Behind the laser scanner of a mobile robot, a wall must close the body without blocking the view. x is forward from 386 mm ahead of the body's rear face, y left from the centre, z up from the floor.

- The scanner is at x = 336, y = 0, and can see 270 degrees. Keep at least 250.
- Above: a steel roof with its underside at z = 192.
- Below: a plastic nose. Its rim leans in, to 1.3 mm inside the sides' outer faces at z = 81, where it is rounded to R6; from there it slopes up to 133 at 49 mm inside them, then runs level, with the upper edge of the slope rounded to R10. It begins at x = 70.5. It is removable.
- Sides: 1.5 mm steel, outer faces at y = ±277, ending at x = 55 between z = 81 and 192; below that they run on to x = 70. The joint is in plain sight.
- The suspension behind reaches x = 62.
- Indoor use; 300 a year.

View and appearance set this shape. The wall crosses the body at x = 130 and turns into each side on an R60 corner. Sight lines from the scanner touch those curves about 131 degrees from straight ahead, so it sees 261 degrees. Square corners at the same place would leave 253.

It is one strip of 1.5 mm DC01, laser cut flat and rolled at both ends, the same sheet as the sides it is welded to. Each end runs on straight for 15 mm past the curve. The weld then lies on a flat face, where it can be ground flush before powder coating.

The lower edge follows the nose with a joint of at least 0.5 mm, measured upright, at the sheet's inner face, so that the nose comes off freely. Across the middle it is level at z = 133.5; round the corners it drops with the slope, to z = 83.1, then steps down to z = 81 at the tails, which meet the steel sides. The curve is reckoned from a rim flush with the sides, and the edge is cut square to the sheet, so the joint widens down the slope, to about 2.5 mm at the outer face beside the tails. The laser cuts this curve in the flat blank at no extra work.

The program draws the curve in straight steps of 10 degrees, counted from the side, but the step from 70 degrees ends at 79.2, where the slope reaches its top; from there the edge is level at z = 133.5. A step from 70 to 80 degrees would cut across the top of the slope up to 0.8 mm too low. Less than 0.1 mm of the joint would be left there, the powder coat would fill that, and the nose would not come off freely.

The part in build123d (millimetres):

```python
"""Slot wall."""

import math
from functools import cache
from build123d import *

SHEET = 1.5
SHUT_LINE = 0.5  # round doors and between covers
FRONT = 398
HALF = 277
FLOOR_Z = 47
SLOT_X, SLOT_R, SLOT_TOP = 70, 60, 192
SLOT_TAIL = 15  # the slot wall runs on into the flat side, where its weld is ground flush
RIM_Z, NOSE_TOP, NOSE_SLOPE = 81, 133, 49
CUT = Mode.SUBTRACT


def block(x0, x1, y0, y1, z0, z1, mode=Mode.ADD):
    with Locations(((x0 + x1) / 2, (y0 + y1) / 2, (z0 + z1) / 2)):
        Box(abs(x1 - x0), abs(y1 - y0), abs(z1 - z0), mode=mode)


def slope_z(inset):
    """Height of the nose at that distance from its rim."""
    return min(RIM_Z + inset * (NOSE_TOP - RIM_Z) / NOSE_SLOPE, NOSE_TOP)


@cache
def make_slot_wall():
    """The back wall of the lidar slot: a strip of its own, whose lower edge follows the nose."""
    with BuildPart() as wall:
        with BuildSketch(Plane.XY.offset(RIM_Z)), Locations((SLOT_X - SLOT_R, 0)):
            RectangleRounded(4 * SLOT_R, 2 * HALF, SLOT_R)
            RectangleRounded(4 * SLOT_R - 2 * SHEET, 2 * (HALF - SHEET), SLOT_R - SHEET, mode=CUT)
        extrude(amount=SLOT_TOP - RIM_Z)
        split(bisect_by=Plane.YZ.offset(SLOT_X - SLOT_TAIL))
        block(SLOT_X, FRONT, SLOT_R - HALF, HALF - SLOT_R, 0, NOSE_TOP + SHUT_LINE, CUT)
        for s in (1, -1):
            sections = []
            for angle in map(math.radians, (*range(0, 80, 10), 79.2, 90)):  # the nose's slope ends at 79.2 degrees
                centre, out = Vector(SLOT_X, s * (HALF - SLOT_R)), Vector(math.sin(angle), s * math.cos(angle))
                top = slope_z(SLOT_R - (SLOT_R - SHEET) * math.cos(angle)) + SHUT_LINE
                sections.append(Wire.make_polygon([centre + out * (SLOT_R + r) + Vector(0, 0, z) for r, z in ((-5, FLOOR_Z), (5, FLOOR_Z), (5, top), (-5, top))]))
            add(Solid.make_loft(sections, ruled=True), mode=CUT)
    return wall.part


result = make_slot_wall()
```
